A robot wheel's lead enters through its fixed aluminium hub, close to a turning shaft. This part closes the hub's opening against water, holds the lead against a pull and keeps it off the shaft.

Heights in mm from the hub's mounting face:
- Hub bore: 11.6 diameter up to 4.6, a groove of 12.2 up to 6.6, then 11.2 up to 14.
- A notch in the mounting face runs outward to the 20 mm rim. It is 4.4 wide, narrowing to 3.4 at its floor, 4.6 up.
- An open channel in the bore's side runs from the notch up to 11.6. It is 3.1 wide at the notch's floor and narrows to 2.4.
- Lead: 2 mm diameter. It comes down the channel at 7.3 from the axis and bends at 6 mm radius. It crosses the hub's rim at height 2.5 and is level at 1.5, 13.3 from the axis.
- The lead's jacket ends at 9.3. Its wires go on through a port in the hub's side, 10.6 to 12.6 up. Silicone fills the port and the channel from 9.3 up, and is still soft when this part goes in.
- Shaft: 5 mm diameter, ending at 12.8; a circlip turns above 13.5.
- A bracket lies flat on the mounting face.
- -25 to 45 °C, bearing grease, 50,000 a year. Fitted by thumb, from the mounting side.

Sealing, clamping and fitting by thumb all ask for rubber, and nitrile stands the grease. It is compression moulded in one piece.

The body is a cup. Its rim is 12 mm across in the 11.6 mm bore, so it is squeezed 0.2 mm all round. A bead behind the rim springs into the groove and holds it in. The floor is 1.5 mm thick and is recessed 0.1 mm into the mounting face, so the bracket still lies flat.

The cup's wall rises to 12.9 mm, just past the shaft's end and short of the circlip. With an 8 mm bore it clears the 5 mm shaft and stands between it and the lead.

A fin on one side fills the notch under the lead. Water can still pass beside the lead into the channel. There the silicone keeps it from the port, but only the cup's wall keeps it from the shaft. In the 11.2 mm bore the wall is 11.4 mm across at the groove and 11.2 mm at its top, so it is squeezed by 0.1 mm a side at most. A rubber moulding of this size varies by about 0.2 mm either way, which can leave a gap. So a film of the same silicone must go round the top 3 mm of the wall before the part is pushed in.

The fin's edge follows the lead's bend but stands 0.4 mm into the lead's path, which clamps the jacket against the hub. The hub leaves up to 0.2 mm of room on the lead's far side, so the jacket is squeezed by only about 0.2 mm. That is a light grip, and a pull on the first mouldings must show whether it is enough. The bore widens by 0.7° a side so that the part leaves its core.

The model, in build123d:

```python
"""Cable outlet. A soft cup that seals the chamber and walls the shaft off; its fin fills the notch under the lead and clamps the lead round its bend. Origin: the middle of the mounting face."""

import math
from build123d import *

LEAD_IN = 0.3
BOSS_D = 20
OUTLET_BORE_D = 11.6
OUTLET_DEPTH = 6.6
CHAMBER_D = 11.2
BEAD_GROOVE_D, BEAD_GROOVE_WIDTH = 12.2, 2
NOTCH_WIDTH, NOTCH_DEPTH, NOTCH_DRAFT, NOTCH_CORNER = 4.4, 4.6, 6, 0.8
PORT_Z = 11.6
CHANNEL = [(-1, 9.75), (NOTCH_DEPTH, 9.45), (5.8, 8.8), (7.3, 8.45), (PORT_Z, 8.2)]  # station and reach of the lead's open channel in the chamber's wall
CHANNEL_WIDTH, CHANNEL_DRAFT = 3.6, 3
OUTLET_SQUEEZE, OUTLET_FLOOR, OUTLET_SUNK = 0.2, 1.5, 0.1
GUARD_BORE, GUARD_Z = 8, 12.9  # the outlet's wall stands between the lead and the shaft
CABLE_D = 2
CABLE_R, CABLE_Z, CABLE_BEND, CABLE_SQUEEZE, JACKET_Z = 7.3, 1.5, 6, 0.4, 9.3  # its way through the boss


def corners(sketch, *points):
    """The sketch's vertices that lie at these points."""
    return [v for v in sketch.vertices() if any(math.dist((v.X, v.Y), p) < 1e-4 for p in points)]


def cable_way():
    """The lead's open channel along the chamber, and the notch by which it leaves the mounting face toward +x."""
    lean = NOTCH_DEPTH * math.tan(math.radians(NOTCH_DRAFT))
    floor = [(NOTCH_WIDTH / 2 - lean, NOTCH_DEPTH), (lean - NOTCH_WIDTH / 2, NOTCH_DEPTH)]
    with BuildPart() as way:
        for z, reach in CHANNEL:
            with BuildSketch(Plane.XY.offset(z)):
                with Locations((reach / 2, 0)):
                    SlotOverall(reach, CHANNEL_WIDTH - 2 * z * math.tan(math.radians(CHANNEL_DRAFT)))
        loft(ruled=True)
        with BuildSketch(Plane.YZ) as notch:
            Polygon((-NOTCH_WIDTH / 2 - lean, -NOTCH_DEPTH), (NOTCH_WIDTH / 2 + lean, -NOTCH_DEPTH), *floor, align=None)
            fillet(corners(notch, *floor), NOTCH_CORNER)
        extrude(amount=BOSS_D, dir=(1, 0, 0))
    return way.part


plug, bead, guard = OUTLET_BORE_D / 2 + OUTLET_SQUEEZE, BEAD_GROOVE_D / 2 + OUTLET_SQUEEZE, (CHAMBER_D + OUTLET_SQUEEZE) / 2
catch, way = OUTLET_DEPTH - BEAD_GROOVE_WIDTH, cable_way()
with BuildPart() as outlet:
    with BuildSketch(Plane.XZ):
        Polygon((0, OUTLET_SUNK), (BOSS_D / 2 - LEAD_IN, OUTLET_SUNK), (BOSS_D / 2 - LEAD_IN, NOTCH_DEPTH), (CABLE_R, NOTCH_DEPTH),
                (CABLE_R - CABLE_D / 2, JACKET_Z), (0, JACKET_Z), align=None)
        with Locations((CABLE_R + CABLE_BEND, CABLE_Z + CABLE_BEND)):
            Circle(CABLE_BEND + CABLE_D / 2 - CABLE_SQUEEZE, mode=Mode.SUBTRACT)
    extrude(amount=NOTCH_WIDTH, both=True)
    add(way, mode=Mode.INTERSECT)
    with BuildSketch(Plane.XZ):
        Polygon((0, OUTLET_SUNK), (plug, OUTLET_SUNK), (plug, catch), (bead, catch + LEAD_IN), (bead, catch + 2 * LEAD_IN), (guard, OUTLET_DEPTH),
                (guard - 0.1, GUARD_Z), (0, GUARD_Z), align=None)
    revolve(axis=Axis.Z)
    with BuildSketch(Plane.XY.offset(OUTLET_SUNK + OUTLET_FLOOR)):
        Circle(GUARD_BORE / 2)
    extrude(amount=GUARD_Z, taper=-0.7, mode=Mode.SUBTRACT)

result = outlet.part
```
